This body is the first segment of a powered prosthetic finger, and the same piece serves the thumb; 800 are needed a year. It swings on a fixed 3 mm axle, the datum here. Inside, 8 mm above the axle, lie a worm 7 mm across and 4.8 mm long, centred over it, and a gearmotor 10 mm across and 28 mm long, whose front face is 7 mm ahead and carries a 5 mm pilot. The worm climbs round a fixed gear sector on the axle, 11.5 mm across and 5 mm wide, with up to 150 N of thrust. The next joint's 3 mm axle is 41 mm ahead and 9 mm up. Pressed-in acetal bushes, 4 mm outside with 4.6 mm flanges, run on both axles; the thumb has a fixed 4 mm pin in place of the second. Cheeks 12.9 mm apart, at the tightest, hold the first axle. A fixed shelf, its edge 3.1 mm behind the axle and its underside 1.2 mm below it, must stop the finger after 90 degrees; the thumb's shelf, 1.65 mm below, must stop it after 82. A fixed wall 6.7 mm behind the axle stops the open digit. Two fine motor leads pass the axle.

Motor and cheeks leave little between them: 12.6 mm of width gives 1.3 mm walls beside a 10 mm bore, and 12.2 mm of height gives 1.1 mm above and below. That calls for 7075, bored from both ends and milled from four sides.

A 5 mm bore, reamed through, lines up the motor's pilot with the worm's inner guide. The guide's 6.2 mm flange bears on the shoulder there: 150 N on 10.6 mm² is 14 MPa. An M8 x 0.5 thread at the root takes a cap, so the worm goes in last.

Below the axle a slot 5.3 mm wide clears the sector and leaves two toes, 4.3 mm deep, which meet the shelf and stop the digit. A rebate runs along each lower edge, and one of them takes the leads, which bend round a hub of 2.9 mm radius; the wall to the motor bore is thinnest at the rebates, about 0.6 mm. Two ears carry the next joint.

CAD program (FreeCAD, mm):

```python
"""Drive housing."""

import math
import FreeCAD as App
import Part
from FreeCAD import Vector

MODULE = 0.5
TEETH = 20
WORM_D = 6
WORM_HALF = 2.4
SECTOR_W = 5
SECTOR_R = MODULE * TEETH / 2
CENTRES = SECTOR_R + WORM_D / 2
LEAD_IN = 0.3
WASHER_T = 0.5
GUIDE_FLANGE_T = 0.5
CAP_D = 8
CAP_PITCH = 0.5
CAP_SCREW_X = -3.6
MOTOR_D = 10
MOTOR_X = 7
NOSE_D = 5
MOTOR_SCREW_X = 9
LONG, SHORT = 41, 37  # knuckle axle to middle axle
HALF_W, TOP, BOTTOM, CORNER_R = 6.3, 14.1, 1.9, 4
ROOT_X, ROOT_BOTTOM, LUG_R = -6.6, 3.2, 2.9
TOE_X, TOE_Z, TOE_L, CHIN_X, CHIN_Z = 1.2, -4.3, 2.2, 11, 0.3  # the toes stop the closed digit
WORM_BORE_D, WORM_BORE_X, CAP_TAPPED = CAP_D - CAP_PITCH, WORM_HALF + WASHER_T + GUIDE_FLANGE_T, 2.4
MIDDLE_Z, EAR_R, EAR_Y = 9, 2.9, 5.05
LID_L = 9.5
CRADLE_SHORT_OF = 4.8
LEAD_WAY_Y, LEAD_WAY_Z = 4.7, 5  # rebate for the motor leads
SLOT_HALF, SLOT_STEPS = SECTOR_W / 2 + 0.15, [(6.1, 3.2), (5.2, 4.2), (4.4, 5), (3.4, 5.4)]  # room of the sector: half length and height
KEYWAY_X, KEYWAY_DEEP = (16, 22), 0.4  # a keyway across the back, only in a version with 37 mm between its axles
BUSH_D = 4
BUSH_FLANGE_D = 4.6
BUSH_SEAT_Y = 5.9
MILL_R, SMALL_MILL_R = 1.55, 1.05  # inside corners left by the 3 and 2 mm cutters
SIDES = (1, -1)


def polar(r, degrees):
    return Vector(r * math.cos(math.radians(degrees)), r * math.sin(math.radians(degrees)), 0)


def outline(corners):
    """A polygon of (u, v, corner radius)."""
    points = [Vector(u, v, 0) for u, v, radius in corners]
    bends = []
    for before, point, after, corner in zip(points[-1:] + points[:-1], points, points[1:] + points[:1], corners):
        radius = corner[2]
        a = (before - point).normalize()
        b = (after - point).normalize()
        half = a.getAngle(b) / 2
        reach = radius / math.tan(half)
        middle = point + (a + b).normalize() * (radius / math.sin(half) - radius)
        bends.append((point + a * reach, middle, point + b * reach, radius))
    edges = []
    for (start, middle, end, radius), following in zip(bends, bends[1:] + bends[:1]):
        if radius:
            edges.append(Part.Arc(start, middle, end).toShape())
        edges.append(Part.LineSegment(end, following[0]).toShape())
    return Part.Face(Part.Wire(edges))


def rect(u0, u1, v0, v1, radius=0):
    return outline([(u0, v0, radius), (u1, v0, radius), (u1, v1, radius), (u0, v1, radius)])


def hull(circles):
    """The outline drawn taut round circles (u, v, radius), which are listed anticlockwise."""
    pairs = list(zip(circles, circles[1:] + circles[:1]))
    normals = [math.degrees(math.atan2(b[1] - a[1], b[0] - a[0]) - math.acos((a[2] - b[2]) / math.dist(a[:2], b[:2]))) for a, b in pairs]
    edges = []
    for (a, b), normal, following in zip(pairs, normals, normals[1:] + normals[:1]):
        start, end = (Vector(c[0], c[1], 0) + polar(c[2], normal) for c in (a, b))
        edges.append(Part.LineSegment(start, end).toShape())
        if b[2]:
            centre = Vector(b[0], b[1], 0)
            turn = (following - normal) % 360
            edges.append(Part.Arc(end, centre + polar(b[2], normal + turn / 2), centre + polar(b[2], normal + turn)).toShape())
    return Part.Face(Part.Wire(edges))


def along_x(face, x0, x1):
    """Extrudes a face drawn in y, z."""
    placement = App.Placement(Vector(x0, 0, 0), App.Rotation(Vector(1, 1, 1), 120))
    return face.transformed(placement.toMatrix()).extrude(Vector(x1 - x0, 0, 0))


def along_y(face, y0, y1):
    """Extrudes a face drawn in x, z."""
    placement = App.Placement(Vector(0, y0, 0), App.Rotation(Vector(1, 0, 0), 90))
    return face.transformed(placement.toMatrix()).extrude(Vector(0, y1 - y0, 0))


def along_z(face, z0, z1):
    """Extrudes a face drawn in x, y."""
    return face.translated(Vector(0, 0, z0)).extrude(Vector(0, 0, z1 - z0))


def bore_x(d, x0, x1):
    """A cylinder on the axis of worm and motor."""
    return Part.makeCylinder(d / 2, x1 - x0, Vector(x0, 0, CENTRES), Vector(1, 0, 0))


def disc_y(d, x, z, y0, y1):
    return Part.makeCylinder(d / 2, y1 - y0, Vector(x, y0, z), Vector(0, 1, 0))


def housing_section():
    return outline([(-HALF_W, BOTTOM, 0), (HALF_W, BOTTOM, 0), (HALF_W, TOP, CORNER_R), (-HALF_W, TOP, CORNER_R)])


length = LONG

ear_top, ear_bottom, cradle_x = MIDDLE_Z + EAR_R, MIDDLE_Z - EAR_R, length - CRADLE_SHORT_OF
lug = hull([(-LUG_R, ROOT_BOTTOM, 0), (0, 0, LUG_R), (TOE_X, -LUG_R, 0), (TOE_X, ROOT_BOTTOM, 0)])

housing = along_x(housing_section(), ROOT_X, cradle_x)
housing = housing.cut(along_y(rect(length - LID_L, length, ear_top, TOP), -HALF_W, HALF_W))
housing = housing.cut(along_y(rect(ROOT_X, 0, BOTTOM, ROOT_BOTTOM), -HALF_W, HALF_W))
ear = hull([(cradle_x - 1, ear_bottom, 0), (length, MIDDLE_Z, EAR_R), (cradle_x - 1, ear_top, 0)])
for side in SIDES:
    housing = housing.cut(along_y(rect(ROOT_X, cradle_x, BOTTOM, LEAD_WAY_Z), side * LEAD_WAY_Y, side * HALF_W))
    housing = housing.fuse(along_y(ear, side * EAR_Y, side * HALF_W))
housing = housing.common(along_x(housing_section(), ROOT_X, length + EAR_R + 1))
for profile in (lug, rect(TOE_X, TOE_X + TOE_L, TOE_Z, CHIN_Z), rect(TOE_X, CHIN_X, CHIN_Z, BOTTOM)):
    housing = housing.fuse(along_y(profile, -LEAD_WAY_Y, LEAD_WAY_Y))
housing = housing.fuse(disc_y(2 * LUG_R, 0, 0, -HALF_W, HALF_W))  # the leads bend round this hub
rims = [
    e for e in housing.Edges
    if isinstance(e.Curve, Part.Circle)
    and any((e.CenterOfMass - Vector(0, side * HALF_W, 0)).Length < 0.001 for side in SIDES)
]
housing = housing.makeChamfer(LEAD_IN, rims)
for half, height in SLOT_STEPS:
    housing = housing.cut(along_z(rect(-half, half, -SLOT_HALF, SLOT_HALF, SMALL_MILL_R), TOE_Z, height))
housing = housing.cut(along_z(rect(cradle_x - 4, length, 1.8, HALF_W + 2, MILL_R), BOTTOM, ear_bottom))  # the leads' way out
housing = housing.cut(bore_x(CAP_D, ROOT_X, ROOT_X + CAP_TAPPED))  # M8 x 0.5
housing = housing.cut(bore_x(WORM_BORE_D, ROOT_X, WORM_BORE_X))
housing = housing.cut(bore_x(NOSE_D, WORM_BORE_X, MOTOR_X))  # 5 H7, reamed through: it lines up inner guide and gearhead
housing = housing.cut(bore_x(MOTOR_D, MOTOR_X, length))  # 10 H7
for x, z in ((0, 0), (length, MIDDLE_Z)):
    housing = housing.cut(disc_y(BUSH_D, x, z, -HALF_W, HALF_W))
    housing = housing.cut(disc_y(BUSH_FLANGE_D + 0.1, x, z, BUSH_SEAT_Y, HALF_W))
housing = housing.cut(disc_y(BUSH_FLANGE_D + 0.1, 0, 0, -HALF_W, -BUSH_SEAT_Y))
housing = housing.cut(Part.makeCylinder(1, TOP - CENTRES, Vector(CAP_SCREW_X, 0, CENTRES)))
housing = housing.cut(Part.makeCylinder(1, CENTRES - CHIN_Z, Vector(MOTOR_SCREW_X, 0, CHIN_Z)))
if length == SHORT:
    housing = housing.cut(along_y(rect(*KEYWAY_X, TOP - KEYWAY_DEEP, TOP), -HALF_W, HALF_W))

result = housing.removeSplitter()
Part.show(result)
```
